- Holds the bearings on which a robot's head turns.
- Datum: turning axis at the top face of the supporting beam; z up, mm.
- Beam: 3 thick, with a 44.2 hole and four M3 threads at radius 31, on the diagonals.
- Two 25 × 37 × 7 ball bearings, occupying z 4 to 11 and z 35 to 42, with a spacer between their outer rings.
- A flat cap lies on top at z 42 and holds the upper bearing down: four M3 screws at radius 22.3, on the x and y axes.
- A servo stands on the beam, starting 40 from the axis.
- Load: 100 N pushed horizontally on the face, 227 above the beam.
- Number needed: 500 a year.

Both bearings must share one axis, so their seats are a single 37 mm bore, turned in one chucking from aluminium 6061-T6. It ends on a step to 33 mm at z = 4, which carries the lower outer ring and through it the head's weight.

The push loads the bearings with 100 N × 188 / 31 = 610 N below and 710 N above, which is modest for their size. The body is 52 mm across. That leaves 7.5 mm of wall, enough for the cap's M3 threads with just over 2 mm of metal on either side.

A 44 mm spigot, 2.5 mm long, centres the housing in the beam without standing out below. The flange is 73 mm across and 5 mm thick, and stays 3.5 mm clear of the servo. At the flange the push makes 23 N·m, about 180 N on each of the two most loaded M3 screws.

The model, in build123d:

```python
"""Neck housing. Here z is the height above the floor: the beam's top face, z = 0 in the brief, lies at 1143."""

import math
from build123d import *

def ring(radius, count, start=0):
    return [(radius * math.cos(a), radius * math.sin(a)) for a in (math.radians(start + 360 * k / count) for k in range(count))]


CLEAR = {3: 3.4, 4: 4.5, 5: 5.5, 6: 6.6}  # clearance holes
BEAM_TOP = 1143
B6805 = (25, 37, 7)
NECK_HOUSING_D, NECK_FLANGE_D, NECK_FLANGE_T, NECK_SPIGOT, NECK_HOLES = 52, 73, 5, 44, ring(31, 4, 45)
NECK_BEARING_Z = 1147
NECK_CAP_Z = 1185
NECK_CAP_HOLES = ring(22.3, 4, 0)
C = 0.5
NECK_OUTLINE = [(NECK_SPIGOT / 2 - C, BEAM_TOP - 2.5), (NECK_SPIGOT / 2, BEAM_TOP - 2.5 + C), (NECK_SPIGOT / 2, BEAM_TOP), (NECK_FLANGE_D / 2, BEAM_TOP),
                (NECK_FLANGE_D / 2, BEAM_TOP + NECK_FLANGE_T), (NECK_HOUSING_D / 2, BEAM_TOP + NECK_FLANGE_T),
                (NECK_HOUSING_D / 2, NECK_CAP_Z - C), (NECK_HOUSING_D / 2 - C, NECK_CAP_Z)]
NECK_BORE = [(16.5, BEAM_TOP - 2.5), (16.5, NECK_BEARING_Z), (B6805[1] / 2, NECK_BEARING_Z), (B6805[1] / 2, NECK_CAP_Z - C), (B6805[1] / 2 + C, NECK_CAP_Z)]
Z = Vector(0, 0, 1)


def at(point, way=Z, x_dir=None):
    """A place whose z axis points the given way."""
    return Location(Plane(origin=point, z_dir=way, x_dir=x_dir))


def tan(degrees):
    return math.tan(math.radians(degrees))


def rod(d, start, way, length, draft=0):
    """A round bar from start; with draft it widens along its way."""
    plane = Plane(at(start, way) * Rot(0, 0, 40))
    return Solid.make_cone(d / 2, d / 2 + length * tan(draft), length, plane) if draft else Solid.make_cylinder(d / 2, length, plane)


def holes(d, points, plane=Plane.XY, both=50):
    """Round holes square to the plane, as tools to subtract."""
    return [rod(d, plane.from_local_coords((x, y, -both)), plane.z_dir, 2 * both) for x, y in points]


def turned(outline, bore=None):
    """An outline revolved about z, solid or round a bore."""
    inside = bore or [(0, outline[0][1]), (0, outline[-1][1])]
    with BuildPart() as part:
        with BuildSketch(Plane.XZ):
            Polygon(*outline, *inside[::-1], align=None)
        revolve(axis=Axis.Z)
    return part.part


def tapped(d, depth, start, way=-Z):
    """A blind tapped hole: thread to depth, and the tap drill three pitches further."""
    pitch, place = PITCH[d], at(start, way)
    core, end = d - pitch, depth + 3 * pitch
    return turned([(d / 2, 0), (d / 2, depth), (core / 2, depth), (core / 2, end), (0.01, end + 0.3 * core)]).moved(place)


PITCH = {3: 0.5, 4: 0.7, 5: 0.8, 6: 1, 8: 1, 10: 1.5}
LID_THREAD = 8

with BuildPart() as housing:
    add(turned(NECK_OUTLINE, NECK_BORE))
    add(holes(CLEAR[3], NECK_HOLES, Plane.XY.offset(BEAM_TOP), 10), mode=Mode.SUBTRACT)
    add([tapped(3, LID_THREAD, (x, y, NECK_CAP_Z)) for x, y in NECK_CAP_HOLES], mode=Mode.SUBTRACT)

result = housing.part
```
